A bar is wanted across the top of each side opening of a mobile robot's equipment bay, to take the hatch's closing screw and, at one opening, the screws of two electronics trays. It joins two upright steel plates of the frame, 4 mm thick with inner faces 206 mm apart, whose top edges are level with the deck's underside and have notches 4.2 mm wide and 9 mm deep. All screws are M4 and lie 9 mm below the deck's underside: the hatch's at 55 mm from the opening's middle, to the left in one opening and to the right in the other, and the trays' at 77 and 92 mm on both sides; a small magnet in the hatch must also cling beside its screw, the battery passes 40 mm below the deck, the deck, which carries a payload of 80 kg, also rests on the bar's top edge, the other loads are those of a hand, and 600 are needed a year.

The magnet asks for steel, and so does welding to the frame, so this is 4 mm S235, laser cut and powder coated with the frame.

The plate is 18 mm high, which puts the screw line at mid-height with 9 mm of metal above and below, and leaves 22 mm over the battery. Its lower half is 206 mm long and fits between the uprights. The upper half is 212 mm long, so 3 mm at each end rests on the floor of a notch. The bar thus hangs at the right height before it is welded, and its ends stay 1 mm short of the uprights' far faces. Its top edge is level with theirs and helps to carry the deck. If the whole payload, 785 N, stood on the bar's middle and the welds gave no help, the bending moment over 209 mm between the notches would be 41 N m. With a section modulus of 4 x 18² / 6 = 216 mm³ that makes 190 MPa, below the steel's yield point of 235 MPa.

Six M4 threads are tapped straight through, at 55, 77 and 92 mm each way. Some stay empty, but the symmetric pattern lets one piece serve both openings. With 4 mm of thread, each screw has more than five turns.

The model, in FreeCAD:

```python
"""Lintel, lying flat: X runs along the bar from the opening's middle, Y is the height above the ground, and the deck's underside is at Y = 246."""

import FreeCAD as App
import Part
from FreeCAD import Vector

HEIGHT = 250
DECK_T = 4
DECK_Z = HEIGHT - DECK_T
SEAM_X = 107
NOTCH_X = 55
PLATE_T = 4
BAY_X = SEAM_X - PLATE_T
TENON_SUNK = 1
LINTEL_H = 18
LATCH_Z = DECK_Z - LINTEL_H / 2
TRAY_SCREWS_X = (77, 92)


def both_sides(half):
    """A closed outline from its half on the +Y side."""
    return [*half, *[(x, -y) for x, y in reversed(half)]]


def swapped(outline):
    return [(y, x) for x, y in outline]


TENON_H = PLATE_T - TENON_SUNK
LINTEL_OUTLINE = swapped(both_sides([(DECK_Z - LINTEL_H, BAY_X), (DECK_Z - LINTEL_H / 2, BAY_X), (DECK_Z - LINTEL_H / 2, BAY_X + TENON_H), (DECK_Z, BAY_X + TENON_H)]))
LINTEL_HOLES = [(side * x, LATCH_Z, 4) for side in (-1, 1) for x in (NOTCH_X, *TRAY_SCREWS_X)]

points = [Vector(x, y, 0) for x, y in LINTEL_OUTLINE]
piece = Part.Face(Part.makePolygon([*points, points[0]])).extrude(Vector(0, 0, PLATE_T))
for x, y, diameter in LINTEL_HOLES:
    piece = piece.cut(Part.makeCylinder(diameter / 2, PLATE_T, Vector(x, y, 0)))

result = piece
Part.show(result)
```
